- Joins the sliding carriage of a hip drive to the crank that swings the thigh.
- Two ground steel pins, 7.98 mm across, with parallel axes 85 mm apart.
- Both ends sit in slots 8.4 mm wide.
- The floor of the carriage's slot lies 8.5 mm from the pin's axis, on the side away from the crank.
- Force along the link: about 3.5 kN at peak torque in walking and standing up, and 5.9 kN at full hip flexion. It pushes and pulls.
- The link swings between 5 and 56 degrees from the carriage's path at every deep bend, and must run for years without greasing.
- 200 a year.

The slots leave 8.4 mm, so the link is a flat bar 8 mm thick, milled from 7075-T6. Outline and both eyes are cut in one set-up, which keeps the bores parallel and the 85 mm true.

Aluminium should not rub on the pins. Each eye is therefore bored to 10 mm for a pressed, wrapped composite bush, 8 x 10 x 8 mm, which runs dry. At 5.9 kN it bears 92 N/mm², and only in deep flexion.

The eyes are 16 mm across: an 8 mm radius passes the slot's floor by 0.5 mm. That leaves 3 mm of metal on each side of the bush, and 5,900 / 48 = 123 MPa in a pull. The bar between them is 10 mm wide and sees 74 MPa. It is too short and stout to buckle: by Johnson's formula for short columns that would take some 30 kN, five times the load. Radii of 10 mm lead from bar to eyes, and tumbling takes off the burrs.

CAD program (build123d, mm):

```python
"""Hip drive link."""

import math
from build123d import *

LEAD_IN = 0.4
LINK_PIN = 8
LINK_WIDTH = 8
HIP_LINK = 85
Z = Vector(0, 0, 1)


def outline(corners):
    """A face through corners (a, b) or (a, b, radius)."""
    points, stretches = [Vector(c[0], c[1]) for c in corners], []
    for k, corner in enumerate(corners):
        here = points[k]
        if len(corner) == 2:
            stretches.append([here])
            continue
        back, ahead = (points[k - 1] - here).normalized(), (points[(k + 1) % len(points)] - here).normalized()
        half = math.acos(back.dot(ahead)) / 2
        reach, rise = corner[2] / math.tan(half), corner[2] / math.sin(half) - corner[2]
        stretches.append([here + back * reach, here + (back + ahead).normalized() * rise, here + ahead * reach])
    return closed(stretches)


def closed(stretches):
    edges = []
    for stretch, following in zip(stretches, stretches[1:] + stretches[:1]):
        if len(stretch) == 3:
            edges.append(Edge.make_three_point_arc(*stretch))
        if (following[0] - stretch[-1]).length > 1e-6:
            edges.append(Edge.make_line(stretch[-1], following[0]))
    face = Face(Wire(edges))
    return face if face.normal_at().Z > 0 else -face


def bar(a0, a1, b0, b1, r=0):
    return outline([(a, b, r) if r else (a, b) for a, b in ((a0, b0), (a1, b0), (a1, b1), (a0, b1))])


def disc(a, b, d):
    return Face(Wire.make_circle(d / 2, Plane((a, b, 0))))


def blend(sketch, r, corners):
    """Rounds the corners of a sketch that lie nearest to the points given."""
    face = sketch.face()
    return face.fillet_2d(r, [face.vertices().sort_by_distance((*c, 0))[0] for c in corners])


def laid(sketch, axis, level):
    plane = Plane.YZ if axis.X else Plane.XZ if axis.Y else Plane.XY
    return Pos(spot((0, 0), axis, level)) * (plane * sketch)


def spot(point, axis, level):
    a, b = point
    return Vector(level, a, b) if axis.X else Vector(a, level, b) if axis.Y else Vector(a, b, level)


def pad(sketch, axis, start, end, mode=Mode.ADD):
    return extrude(laid(sketch, axis, start), amount=end - start, dir=axis, mode=mode)


def bores(mouths, way, steps):
    """Round holes from each mouth along way; steps are (diameter, depth)."""
    tool = Solid.revolve(Plane.XZ * outline([(0, steps[0][1]), *((d / 2, z) for d, z in steps), (0, steps[-1][1])]), 360, Axis.Z)
    add([Plane(mouth, z_dir=way) * tool for mouth in mouths], mode=Mode.SUBTRACT)


def seated(points, way, level, d, depth):
    """Reamed or bored seats with a lead-in."""
    bores([spot(p, way, level) for p in points], way, [(d + 2 * LEAD_IN, 0), (d, LEAD_IN), (d, depth)])


length = HIP_LINK

with BuildPart() as link:
    neck = math.sqrt(18 ** 2 - 15 ** 2)
    shape = disc(0, 0, 16) + bar(0, length, -5, 5) + disc(length, 0, 16)
    pad(blend(shape, 10, [(x, y) for x in (neck, length - neck) for y in (-5, 5)]), Z, -LINK_WIDTH / 2, LINK_WIDTH / 2)
    seated([(0, 0), (length, 0)], -Z, LINK_WIDTH / 2, LINK_PIN + 2, LINK_WIDTH)

result = link.part
```
